This tube joins a ceramic insulator to a stainless vacuum flange, gas-tight.

- Datum: the tube's vacuum end, z = 0, where it is welded to a steel lip 0.5 mm thick.
- Flange: 7.00 mm bore from z = 0 to the air face at 9.5, with a 0.4 mm lead-in there.
- Insulator, alumina: its end face rests at z = 13.2. From there a 6.77 mm seat runs to a 7.3 mm shoulder at 15.9, and a 5 mm nose runs back to 5.7. The seat is brazed with a 0.035 mm gap a side, after coatings of 0.03 mm a side. A 0.4 mm filler ring lies under the shoulder.
- A 2.4 mm rod at 5 kV runs on the axis; keep at least 1.5 mm from it in vacuum.
- Loads: 44 N along the axis toward the vacuum, or 36 N toward the air; 100 N sideways at z = 29.8.
- Bakes at 450 °C and serves down to -269 °C; the steel grows and shrinks far more than the ceramic.
- 1,800 a year.

Kovar expands much as alumina does, so the braze stays lightly stressed and the steel's growth is left to the thin weld end. In deep cold some melts of Kovar turn partly to martensite, which swells and can crack the seal, so the bar must come from a melt whose samples stay free of it after a soak at -269 °C. The barrel is 6.96 mm outside and 6.2 mm inside. Its 0.38 mm wall can flex with the lip, and the rod is 1.9 mm away. With 0.02 mm of play a side over 9.1 mm of guide, it leans 0.25° at most.

The socket is 6.77 + 2 x 0.065 = 6.9 mm across and 2.3 mm deep, which leaves 0.4 mm under the shoulder for the filler ring. Its ledge carries the insulator. The neck round it is 7.6 mm and starts at z = 12, 2.5 mm clear of the flange, so the tube can lengthen freely.

The side load gives 100 x 20.7 / 12.3 mm³ = 169 MPa at the edge of the guide, well below yield. The sleeve is turned from bar, annealed, then nickel-plated for the braze, with the weld rim left bare.

The model, in CadQuery:

```python
"""Sleeve. The rim that is welded to the flange lies at z = 0."""

import cadquery as cq

GUIDE_D = 7  # reamed through lip and plate, holds the sleeve square
CAP_T = 0.4  # wall of the cap brazed to the insulator's other end; its skirt has the same socket
SKIRT_D = 7.7
SOCKET_D = SKIRT_D - 2 * CAP_T  # in cap and sleeve, round the insulator
SOCKET_L = 2.3  # braze lap
SLEEVE_L = 15.5
WELD_PLAY = 0.04
SLEEVE_D = GUIDE_D - WELD_PLAY
SLEEVE_BORE_D = 6.2
NECK_D = 7.6
NECK_L = 3.5
BARREL_L = SLEEVE_L - NECK_L

result = (
    cq.Workplane("XY")
    .circle(SLEEVE_D / 2)
    .extrude(BARREL_L)
    .faces(">Z")
    .workplane()
    .circle(NECK_D / 2)
    .extrude(NECK_L)
    .faces(">Z")
    .workplane()
    .cboreHole(SLEEVE_BORE_D, SOCKET_D, SOCKET_L)
)
```
